A servo motor drives a robot's forearm through a toothed belt, and this is the pulley on its shaft. The belt is HTD 5M, 9 mm wide and 355 long. The driven pulley has 40 teeth and no flanges, and sits 95.5 mm away; the joint needs a reduction of 1.6 here.

The shaft is 14 mm thick and ends 30 from the motor's face, with a 5 by 5 key, 14 long, that starts 11.5 from that face. The belt's track lies between 20 and 30 from that face. The pulley goes in on the motor's shaft, through a 52 mm opening. Torque peaks at 1.9 N m and reverses constantly, at up to 3,000 rpm. The case is closed and dry. One per robot, 300 robots a year.

40 / 1.6 gives 25 teeth, 38.6 mm across. The other pulley can't guide the belt, so this one has flanges on both sides. One is turned in one piece with the pulley, 42.6 across. On the other side is a 28 mm seat for a separate ring, because the grooves are milled in from that end. Both flanges pass the 52 mm opening.

The toothed part is 10 wide for the 9 mm belt. A hub 27 across reaches 9 mm back toward the motor, and gives the key its length.

The key carries the torque: 1.9 / 0.007 = 271 N. An M4 set screw through the hub presses on the key. It takes up the play that reversing would hammer, and holds the pulley along the shaft.

It is turned from 6061-T6, which adds little inertia.

CAD program (build123d, mm):

```python
"""Roll motor pulley. Its teeth start at z = 0, 20 mm from the motor's face; z points away from the motor."""

from collections import namedtuple
from math import cos, hypot, pi, radians, sin, tan
from build123d import *

STOCK = 3  # on cast faces that are machined
LEAD_IN = 0.5
SLIDE = 0.02  # play of a bearing ring that floats, and of a hub on its key
BOND = 0.03  # room for retaining compound in a round seat
PITCH = {3: 0.5, 4: 0.7, 5: 0.8, 6: 1, 8: 1.25, 10: 1.5, 12: 1.75, 16: 2}
Key = namedtuple("Key", "width length shaft_depth hub_depth")  # DIN 6885
KEY = {2: Key(2, 6, 1.2, 1), 3: Key(3, 8, 1.8, 1.4), 5: Key(5, 14, 3, 2.3)}  # the 8 mm shafts take the 3 mm key that frame 40 servos come with
O_RING_SEAT = 1.5
BELT_PITCH = 5
PITCH_LINE = 0.57
GROOVE_DEPTH, GROOVE_ROOT, GROOVE_FLANK, GROOVE_TIP = 2.16, 1.56, 7, 0.48  # HTD 5M pulley: depth, root radius, angle of each flank, tip radius
TEETH_WIDTH, RING_THICK = 10, 1.5
Pulley = namedtuple("Pulley", "teeth bore hub hub_length spigot key screw screw_length")
PULLEY = {15: Pulley(15, 8, 18, 8.5, 15, KEY[3], 3, 4), 25: Pulley(25, 14, 27, 9, 28, KEY[5], 4, 5), 40: Pulley(40, 38, 51, 9, 0, KEY[3], 3, 5)}
X = Vector(1, 0, 0)
Y = Vector(0, 1, 0)
CUT = Mode.SUBTRACT
Bore = namedtuple("Bore", "name places steps kind cored pitch", defaults=["drill", 0, 0])  # steps: (diameter, depth)
Flat = namedtuple("Flat", "name plane outline")
Slot = namedtuple("Slot", "name plane length width depth")  # round-ended, along the x of its plane


def facing(origin, normal, x_dir=None):
    """A place on a face; its z points out of the metal."""
    return Plane(origin, x_dir or (Y if abs(normal.X) > 0.5 else X), normal).location


def tapped(name, places, size, depth, through=False, pitch=0):
    return Bore(name, places, [(size, depth)], "tap through" if through else "tap", pitch=pitch or PITCH[size])


def keyway(d, key):
    """Cuts a keyway toward x through a hub with the bore d."""
    top = d / 2 + key.hub_depth
    prism(rectangle(top, key.width + SLIDE, at=(top / 2, 0)), -50, 50, mode=CUT)


def tap_drill(bore):
    """Diameter and full depth of the hole under a blind thread."""
    size, depth = bore.steps[-1]
    return round(size - bore.pitch, 2), depth + 2 * bore.pitch


def has_lead_in(steps, k):
    deep = steps[k][1] - (steps[k - 1][1] if k else 0) > O_RING_SEAT
    return deep and (k == 0 or steps[k - 1][0] - steps[k][0] >= 18)


def bore_outline(bore):
    points, top = [(0, 1)], 0
    for k, (d, depth) in enumerate(bore.steps):
        edge = LEAD_IN if bore.kind == "seat" and has_lead_in(bore.steps, k) else 0
        points += [(d / 2 + edge, -top if k else 1)]
        if edge:
            points += [(d / 2 + edge, 0)] * (k == 0) + [(d / 2, -top - edge)]
        points += [(d / 2, -depth)]
        top = depth
    if bore.kind == "tap":
        d, depth = tap_drill(bore)
        points += [(d / 2, -top), (d / 2, -depth)]
    point = d / 2 * tan(radians(20)) if bore.kind in ("tap", "ream") else 0
    return points + [(0, -depth - point)]


def polygon(points, radius=0):
    if sum(a[0] * b[1] - a[1] * b[0] for a, b in zip(points, points[1:] + points[:1])) < 0:
        points = points[::-1]
    with BuildSketch() as outline:
        with BuildLine():
            Polyline(*points, close=True)
        make_face()
        if radius:
            fillet(outline.vertices(), radius)
    return outline.sketch


def rectangle(width, height, radius=0, at=(0, 0)):
    with BuildSketch() as outline, Locations(at):
        RectangleRounded(width, height, radius) if radius else Rectangle(width, height)
    return outline.sketch


def oblong(length, width):
    with BuildSketch() as outline:
        SlotOverall(length, width)
    return outline.sketch


def turned(profile, places=(Location(),), mode=Mode.ADD):
    """Revolves (radius, z) or (radius, z, corner radius) about the z of each place."""
    with BuildPart() as body:
        with BuildSketch(Plane.XZ) as section:
            add(polygon([point[:2] for point in profile]))
            for r, z, *corner in profile:
                if corner:
                    fillet(section.vertices().sort_by_distance((r, z, 0))[0], *corner)
        revolve(axis=Axis.Z)
    add([place * body.part for place in places], mode=mode)


def prism(outline, start, end, place=Location(), mode=Mode.ADD):
    extrude(place * Pos(0, 0, start) * outline, end - start, dir=Plane(place).z_dir, mode=mode)


def machine(*features):
    for feature in features:
        if isinstance(feature, Flat):
            prism(feature.outline, 0, 2 * STOCK, feature.plane, CUT)
        elif isinstance(feature, Slot):
            prism(oblong(feature.length, feature.width), -feature.depth, 1, feature.plane, CUT)
        else:
            turned(bore_outline(feature), feature.places, CUT)


def pulley_radius(teeth):
    return teeth * BELT_PITCH / (2 * pi) - PITCH_LINE


def pulley_screw(teeth):
    """Mouth of the set screw's hole; the teeth start at z = 0."""
    p = PULLEY[teeth]
    return facing((p.hub / 2, 0, -(p.hub_length + 0.5) / 2), X)


def pulley_section(teeth):
    p, r, c = PULLEY[teeth], pulley_radius(teeth), 0.3
    bore, start, end = p.bore / 2, -p.hub_length, TEETH_WIDTH + (RING_THICK if p.spigot else 0)
    hub = [(bore + 1.2, start), (bore + 1.2, start + 0.5), (p.hub / 2, start + 0.5)]
    if p.spigot:
        rim = [(p.hub / 2, -1), (r + 2, -1), (r + 2, 0), (r, 0), (r, TEETH_WIDTH), ((p.spigot - BOND) / 2, TEETH_WIDTH), ((p.spigot - BOND) / 2, end - c), (p.spigot / 2 - c, end)]
    else:
        rim = [(p.hub / 2, 0), (r, 0), (r, end)]
    return [(bore, start + c), (bore + c, start), *hub, *rim, (bore + c, end), (bore, end - c)]


def pulley_features(teeth):
    p, mouth = PULLEY[teeth], pulley_screw(teeth)
    return [tapped("set screw", [mouth], p.screw, round(mouth.position.X - p.bore / 2 + 1, 1), True)]


def groove_centre(teeth):
    return pulley_radius(teeth) - GROOVE_DEPTH + GROOVE_ROOT


def toothed_outline(teeth):
    r, flank = pulley_radius(teeth), radians(GROOVE_FLANK)
    side = [(along * cos(flank) - GROOVE_ROOT * sin(flank), along * sin(flank) + GROOVE_ROOT * cos(flank)) for along in (0, GROOVE_DEPTH)]
    other = [(x, -y) for x, y in reversed(side)]
    with BuildSketch() as groove:
        with BuildLine():
            Polyline(*reversed(side + other))
            ThreePointArc(side[0], (-GROOVE_ROOT, 0), other[-1])
        make_face()
    with BuildSketch() as outline:
        Circle(r)
        with PolarLocations(groove_centre(teeth), teeth):
            add(groove.sketch, mode=CUT)
        fillet([corner for corner in outline.vertices() if hypot(corner.X, corner.Y) > r - 0.01], GROOVE_TIP)
    return outline.sketch


def cut_grooves(teeth):
    with BuildSketch() as grooves:
        Circle(pulley_radius(teeth) + 1)
        add(toothed_outline(teeth), mode=CUT)
    prism(grooves.sketch, 0, TEETH_WIDTH, mode=CUT)


teeth = 25

with BuildPart() as wheel:
    turned(pulley_section(teeth))
    cut_grooves(teeth)
    keyway(PULLEY[teeth].bore, PULLEY[teeth].key)
    machine(*pulley_features(teeth))

result = wheel.part
```
